A potentiometer measures the angle of a servo's output gear. We need the coupling between them, 20,000 a year. Any lost motion here shows up as loose steering.

Distances run downward from the floor of a socket in the gear's underside. The socket is 5.2 × 4.2 mm with 1.6 mm corner radii. Its floor has a well in the middle, 3 mm across and 0.6 mm deep.

The potentiometer's shaft comes up from below. It is 3 mm in diameter and ends in a blade 2 mm thick, with flats from 2.2 to 6.7 mm. The flats lie parallel to the socket's long side. A fixed post ends at 6.1 mm.

The coupling stays in the gear. The gear is lowered blind onto the blade, which may sit slightly off centre. The coupling must turn the shaft without play up to 2 mN·m, and must not push on its end.

No play, yet tolerance for an off-centre blade, calls for a springy grip. Acetal is elastic and slippery, and this small shape moulds in one piece.

The part is a fork. Its base, 1.5 mm thick, is 0.08 mm larger than the socket each way and is pressed in. Any stub left by the mould's gate sits in the well. The base ends 0.7 mm short of the blade, so the shaft takes no thrust.

Two jaws, 0.8 mm thick and 2.8 mm wide, reach down to 5.4 mm, clear of the post. They grip only on a 0.8 mm land near their tips, where the gap is 1.92 mm on a 2 mm blade. Above it they stand 0.1 mm clear, so the whole length can bend. Behind each jaw at least 0.15 mm is free for this. I estimate that the grip holds 2.8 mN·m without play, still to be tested.

Sloped tips, 0.6 mm long, guide the blade in.

CAD program (FreeCAD, mm):

```python
"""Sensor driver. A fork whose base is pressed into the output gear.

Its jaws are 0.08 tight on the potentiometer's blade, which holds 2.8 mN m without play, and they yield if the blade is off centre.
Origin on the base's end; the jaws point to -x."""

import FreeCAD as App
import Part
from FreeCAD import Vector

FIT = 0.1
BREAK_R = 0.2
SOCKET_W = 4.2
SOCKET_L = 5.2
SOCKET_R = 1.6
DRIVER_L, DRIVER_BASE, DRIVER_PRESS, JAW_W, JAW_T, JAW_GRIP, JAW_LAND, JAW_LEAD = 5.4, 1.5, 0.08, 2.8, 0.9, 0.04, 0.8, 0.6
BLADE_T = 2

back, face, grip = BLADE_T / 2 + JAW_T, BLADE_T / 2 + FIT, BLADE_T / 2 - JAW_GRIP
mouth, land = JAW_LEAD - DRIVER_L, JAW_LEAD + JAW_LAND - DRIVER_L

width, length = SOCKET_W + DRIVER_PRESS, SOCKET_L + DRIVER_PRESS
base = Part.makeBox(DRIVER_BASE, width, length, Vector(-DRIVER_BASE, -width / 2, -length / 2))
base = base.makeFillet(SOCKET_R + DRIVER_PRESS / 2, [e for e in base.Edges if e.BoundBox.XLength > DRIVER_BASE / 2])
base = base.makeChamfer(BREAK_R, [e for e in base.Edges if abs(e.CenterOfMass.x) < 1e-4])

points = [(-DRIVER_BASE, back), (-DRIVER_L, back), (-DRIVER_L, grip + JAW_LEAD), (mouth, grip), (land, grip), (land + JAW_LEAD, face), (-DRIVER_BASE, face)]
profile = Part.makePolygon([Vector(x, y, -JAW_W / 2) for x, y in points + points[:1]])
jaw = Part.Face(profile).extrude(Vector(0, 0, JAW_W))
driver = base.multiFuse([jaw, jaw.mirror(Vector(0, 0, 0), Vector(0, 1, 0))]).removeSplitter()

result = driver
Part.show(result)
```
